The rotating shaft of a glue robot needs a flag that tells the controller which way home lies. One per machine, 200 a year.

The shaft turns from -45 to 315 degrees, anticlockwise seen from above, with home at 135. One slotted light sensor must be covered above 135 and open below it.

Datum: shaft axis and the shoulder the flag sits on, with the shaft at 0 degrees and angles from the x axis.
- Shaft end: 12 mm diameter with a flat 5 mm from the axis, facing 270 degrees.
- Above: a pulley hub of 22 mm diameter, which an end screw clamps down.
- Below: the shoulder, 14 mm in diameter.
- Sensor: beam 18.4 mm from the axis at 139.4 degrees; the 5 mm slot is centred 0.5 mm above the shoulder. Its flat floor lies at y 18, from x -18 to -10.

No load but the clamping.

A small tab would mark home but not say on which side of it the shaft stands. Half a disc does both with one sensor: covered means turn back, open means turn on.

The disc has a 19.5 mm radius, about 1 mm past the beam and 1 mm short of the slot's floor. Its straight edge is turned 4.4 degrees, the beam's 139.4 less home's 135, so the edge crosses the beam at home. At both ends of the turn its other edge meets the beam, where the reading is doubtful; there the side that the controller last stored decides the way.

Round the shaft it stays a full circle of 11 mm radius, matching the pulley hub, so it is clamped evenly all round, though only on the shoulder's ring, 0.9 mm wide outside the hole. The D-shaped hole has 0.1 mm clearance all round. It sets the angle at assembly only to within 4 degrees either way, and the clamped hub then stops the play from shifting home. So once the end screw is tight, the shaft's angle at which the edge crosses the beam is measured, and its difference from 135 is stored in the controller. The other edge is off by as much, so the reading can be wrong up to 4 degrees before one end of the turn; there too the stored side decides.

Flat 1 mm steel sits in the middle of the 5 mm slot with 2 mm on each side. It needs only laser cutting, tumbling and zinc plating.

The part in build123d (millimetres):

```python
"""R flag."""

import math
from functools import cache
from build123d import *

UP = (0, 0, 1)
FORE = (0, -1, 0)
CUT = Mode.SUBTRACT
MGN12H = dict(w=12, h=8, pitch=25, block_w=27, block_l=45.4, top=13, gap=3, across=20, along=20)
FLAG_T = 1
HEAD_BACK = 66
HEAD_PLATE_T = 10
HEAD_FACE = HEAD_BACK - HEAD_PLATE_T
SLIDE_T = 8
SLIDE_BACK = HEAD_FACE - MGN12H["top"]
SLIDE_FACE = SLIDE_BACK - SLIDE_T
SHAFT_Y = 13
SHAFT_FLAT = 1
R_SEAT, R_SEAT_D = 549, 12
R_SENSOR = Plane((-14, SLIDE_FACE, R_SEAT + FLAG_T / 2), x_dir=UP, z_dir=FORE).location
R_FLAG_R, R_FLAG_HUB, SENSOR_BEAM = 19.5, 11, 10
R_RANGE = (-45, 315)  # one turn, most of it the way that unwinds the hoses from the shaft
R_HOME = sum(R_RANGE) / 2


def point_of(frame, *point):
    return tuple(round(v, 3) + 0.0 for v in (frame * Pos(*point)).position)


@cache
def make_r_flag():
    """A half disc: it covers the sensor in the upper half of the range, which tells the way home."""
    x, y, _ = point_of(R_SENSOR, 0, 0, SENSOR_BEAM)
    with BuildPart() as part:
        with BuildSketch():
            Circle(R_FLAG_R)
            Rectangle(3 * R_FLAG_R, 2 * R_FLAG_R, rotation=math.degrees(math.atan2(y - SHAFT_Y, x)) - R_HOME, align=(Align.CENTER, Align.MIN), mode=CUT)
            Circle(R_FLAG_HUB)
        extrude(amount=FLAG_T)
        with BuildSketch() as key:
            Circle(R_SEAT_D / 2 + 0.1)
            with Locations((0, SHAFT_FLAT - R_SEAT_D / 2 - 0.1)):
                Rectangle(R_SEAT_D * 2, R_SEAT_D * 2, align=(Align.CENTER, Align.MIN), mode=Mode.INTERSECT)
        extrude(amount=FLAG_T, mode=CUT)
    return part.part


result = make_r_flag()
```
